- Anchors a motor's cable where it passes through the front wall of a plastic cover, and closes the opening around it.
- Datum: the wall's outer face and the flat metal surface under the cover.
- Cable: 5.2 mm round PVC jacket, axis 3.5 mm above the surface, square to the wall.
- Wall: 1.5 mm thick, with a round-topped opening 7.0 mm wide and 7.0 mm high, its legs splayed 3° toward the open bottom. The cover is lowered over the grommet.
- Behind the wall: a pocket 3.3 mm long, 23.5 mm wide at its foot and 7.0 mm high.
- In front: up to 10 mm of height.
- A 30 N pull on the cable must end at the wall.
- Indoors, -20 to +50 °C, beside a warm motor.
- 100,000 a year.

The pull has to pass from a smooth jacket into the wall, so the grommet is TPU moulded over the cable and fused to it. Its 5 mm length gives π × 5.2 × 5 = 82 mm² of bond, and 30 N loads that to only 0.37 MPa.

Three arches stand on one flat base, which rests on the metal and serves as a parting face. The neck is 7.2 mm wide and 1.5 mm long, so the opening squeezes it by 0.1 mm a side and closes the gap.

Behind it a flange 12 mm wide and 1.5 mm thick bears on the wall when the cable is pulled. It is 7.1 mm high, so the pocket's top presses it by 0.1 mm. In front a collar, 12 mm wide, 8 mm high and 2 mm thick, covers the opening's edge and stops the cable being pushed in.

The arches' legs splay 3° for release, and the collar's front edge is rounded to 0.6 mm.

The model, in FreeCAD:

```python
"""Grommet. Collar, neck and inner flange on one flat base, moulded onto the cable's jacket; the cover's front face is at x = 0."""

import math

import FreeCAD as App
import Part
from FreeCAD import Vector

ROOM_DRAFT = 3
COVER_BLEND = 0.6
COVER_WALL = 1.5
COLLAR_WIDTH, COLLAR_THICK, CABLE_D = 12, 2, 5.2
COLLAR_HEIGHT = 8
CABLE_HEIGHT = 3.5
NECK_D = 7.2


def arch(width, height, x):
    """A round-topped outline standing on z = 0, its legs splayed for draft."""
    r, lean = width / 2, math.radians(ROOM_DRAFT)
    shoulder = (r * math.cos(lean), height - r + r * math.sin(lean))
    foot = shoulder[0] + shoulder[1] * math.tan(lean)
    right = Vector(x, shoulder[0], shoulder[1])
    left = Vector(x, -shoulder[0], shoulder[1])
    top = Part.Arc(right, Vector(x, 0, height), left).toShape()
    legs = Part.makePolygon([left, Vector(x, -foot, 0), Vector(x, foot, 0), right])
    return Part.Face(Part.Wire([top] + legs.Edges))


collar = arch(COLLAR_WIDTH, COLLAR_HEIGHT, -COLLAR_THICK).extrude(Vector(COLLAR_THICK, 0, 0))
rim = [e for e in collar.Edges
       if abs(e.CenterOfMass.x + COLLAR_THICK) < 0.01 and e.CenterOfMass.z > 0.01]
collar = collar.makeFillet(COVER_BLEND, rim)

# Neck and flange
neck = arch(NECK_D, CABLE_HEIGHT + NECK_D / 2, 0).extrude(Vector(COVER_WALL, 0, 0))
flange = arch(COLLAR_WIDTH, CABLE_HEIGHT + NECK_D / 2, COVER_WALL).extrude(Vector(COVER_WALL, 0, 0))
grommet = collar.fuse(neck).fuse(flange).removeSplitter()

hole = Part.makeCylinder(CABLE_D / 2, COLLAR_THICK + 2 * COVER_WALL + 2,
                         Vector(-COLLAR_THICK - 1, 0, CABLE_HEIGHT), Vector(1, 0, 0))

result = grommet.cut(hole)
Part.show(result)
```
